The mask holder of our aligner is a plate 225 mm square that drops into a pocket in a fixed frame, its top flush with the frame's. In hard contact the wafer pushes the mask, and the holder with it, upward with up to 141 N. Two of these parts, one at the front edge and one at the rear, share that force and keep the holder down. They come off with hand tools when the holder is changed.

Datum is the common top face and the holder's centre. The holder's edges lie at y = ±112.5. The pocket's wall stands 1 mm further out at the front and touches at the rear. The frame's top is free to y = -133 in front and to y = 137 behind. Light needs the 186 mm square round the centre. Microscope objectives sweep across the rear edge as low as 8 mm above the datum. 80 a year.

A flat strip across the joint is enough: it lies on the frame and reaches 3.5 mm over the holder's edge. It must stay low, because the objectives pass 8 mm above. With a 3 mm strip and countersunk screws, 5 mm remains.

The strip is 124 mm long and 20 mm wide, so it holds a good half of the holder's side rather than two points. Its inner edge stops at 109 mm from the centre, 16 mm outside the light's square.

Two M4 screws, 104 mm apart, go into the frame. Each strip takes half of the 141 N, about 71 N, some 11.3 mm from the screws' line. There the section, less two 9 mm countersinks, has 106 x 3² / 6 = 159 mm³, so the stress across the strip averages 71 x 11.3 / 159 = 5 N/mm². But only the screws hold the strip down, so it also bows between them. Its outer edge, 7 mm behind their line, bears on the frame with 71 x 11.3 / 7 = 115 N, and each screw holds half of 186 N, 93 N. With these loads spread over the whole length, the moment in the middle is 93 x (52 - 31) = 1953 N mm. The section there has 20 x 3² / 6 = 30 mm³, so the stress is 65 N/mm² at most. 6061-T6 yields at about 240 N/mm² and is ample.

The outline is cut by laser, and the holes are drilled and countersunk in a jig. The outer corners are rounded by 6 mm. Tumbling removes the burrs, which could fall on the mask, and the strip is left bare.

CAD program (build123d, mm):

```python
"""Mask holder clamp.

The origin is the middle of its underside, which lies on the datum face 119 mm from the holder's centre; y points toward that centre.
MASK_FRAME and HOLDER_CLAMPS give heights above the floor.
"""

from collections import Counter
from copy import copy
from itertools import count
from build123d import *

RIGHT = (1, 0, 0)
BACK = (0, 1, 0)
UP = (0, 0, 1)
CUT = Mode.SUBTRACT


def about(middle, size):
    return middle - size / 2, middle + size / 2


def seat(point, up=UP, across=None):
    """A place whose z points along up."""
    return Location(Plane(point, x_dir=across or (BACK if abs(up[0]) > 0.9 else RIGHT), z_dir=up))


def grid(xs, ys, zs):
    """All points with these coordinates; each is a number or several."""
    xs, ys, zs = (v if isinstance(v, (tuple, list)) else (v,) for v in (xs, ys, zs))
    return [(x, y, z) for x in xs for y in ys for z in zs]


class Span:
    """The room that a piece or feature takes: from and to along x, y and z."""

    def __init__(self, x, y, z):
        self.x, self.y, self.z = (tuple(sorted(v)) for v in (x, y, z))
        (self.x0, self.x1), (self.y0, self.y1), (self.z0, self.z1) = self.x, self.y, self.z
        self.xm, self.ym, self.zm = (sum(v) / 2 for v in (x, y, z))
        self.size = (self.x1 - self.x0, self.y1 - self.y0, self.z1 - self.z0)
        self.place = Pos(self.xm, self.ym, self.z0)
        self.datum = Plane.XY.shift_origin((-self.xm, -self.ym, 0)).offset(-self.z0)


class Screws:
    """A pattern of like screws: points on the face that they enter, the way their heads look, how deep the heads are sunk, and the frames in which it repeats."""

    used = Counter()  # patterns of one name are numbered on

    def __init__(self, name, size, points, up=UP, sink=0, frames=(Pos(),)):
        self.name, self.size, self.sink, self.up, self.frames = name, size, sink, up, frames
        self.kind, thread = size.split(" M")
        self.d, self.length = map(float, thread.split("x"))
        self.seats = [seat(p, up) * Pos(0, 0, -sink) for p in points]
        self.first = self.used[name] + 1
        self.used[name] += len(points) * len(frames)

    def within(self, *frames):
        """The same pattern in other frames; with none, once, just as its points are given."""
        other = copy(self)
        other.frames = frames or (Pos(),)
        return other

    def places(self):
        return [frame * place for frame in self.frames for place in self.seats]

    def names(self, *frames):
        count = len(self.seats)
        return [f"{self.name}-{self.first + k * count + n}" for k in frames or range(len(self.frames)) for n in range(count)]


CLEARANCE = {2.5: 2.9, 3: 3.4, 4: 4.5, 5: 5.5, 6: 6.6, 8: 9}
COUNTERBORE = {2.5: 5, 3: 6.5, 4: 8, 5: 10, 6: 11, 8: 15}
SUNK_HEAD = 2.24  # times the thread
MASK_FRAME = Span(about(0, 314), (-135, 158), (1081, 1101))
HOLDER_CLAMP_T = 3
HOLDER_CLAMPS = [Rot(0, 0, a) * Pos(0, -119, MASK_FRAME.z1) for a in (0, 180)]
MASK_CLAMP_SCREWS = Screws("Mask clamp screw", "ISO10642 M4x12", grid(about(0, 104), -3, HOLDER_CLAMP_T), frames=HOLDER_CLAMPS)


def prism(corners, between, axis="z", mode=Mode.ADD):
    """An outline of corners (u, v) or (u, v, radius), drawn along an axis; u and v are the other two, in the order x, y, z."""
    low, high = sorted(between)
    plane = {"x": Plane.YZ.offset(low), "y": Plane.XZ.offset(-high), "z": Plane.XY.offset(low)}[axis]
    with BuildPart() as solid:
        with BuildSketch(plane) as outline:
            with BuildLine():
                Polyline(*[c[:2] for c in corners], close=True)
            make_face()
            for u, v, radius in (c for c in corners if len(c) > 2):
                fillet(outline.vertices().sort_by_distance((u, v, 0))[0], radius)
        extrude(amount=high - low, dir=plane.z_dir)
    add(solid.part, mode=mode)


def turned(profile, mode=Mode.ADD):
    """A profile of (radius, z) or (radius, z, corner radius), revolved about z."""
    with BuildPart() as solid:
        with BuildSketch(Plane.XZ) as section:
            with BuildLine():
                Polyline(*[c[:2] for c in profile], close=True)
            make_face()
            for r, z, radius in (c for c in profile if len(c) > 2):
                fillet(section.vertices().sort_by_distance((r, z, 0))[0], radius)
        revolve(axis=Axis.Z)
    add(solid.part, mode=mode)


def drill(*patterns):
    """Clearance holes, with their counterbores or countersinks."""
    for s in patterns:
        r, head = CLEARANCE[s.d] / 2, SUNK_HEAD * s.d / 2
        mouth = [(r, r - head), (head, 0)] if s.kind == "ISO10642" else [(r, 0)]
        if s.sink:
            mouth += [(COUNTERBORE[s.d] / 2, 0), (COUNTERBORE[s.d] / 2, s.sink)]
        with Locations(*s.places()):
            turned([(0, -s.length), (r, -s.length), *mouth, (0, s.sink)], CUT)


with BuildPart() as strip:
    prism([(-62, 10), (-62, -10, 6), (62, -10, 6), (62, 10)], (0, HOLDER_CLAMP_T))
    drill(MASK_CLAMP_SCREWS.within())

result = strip.part
```
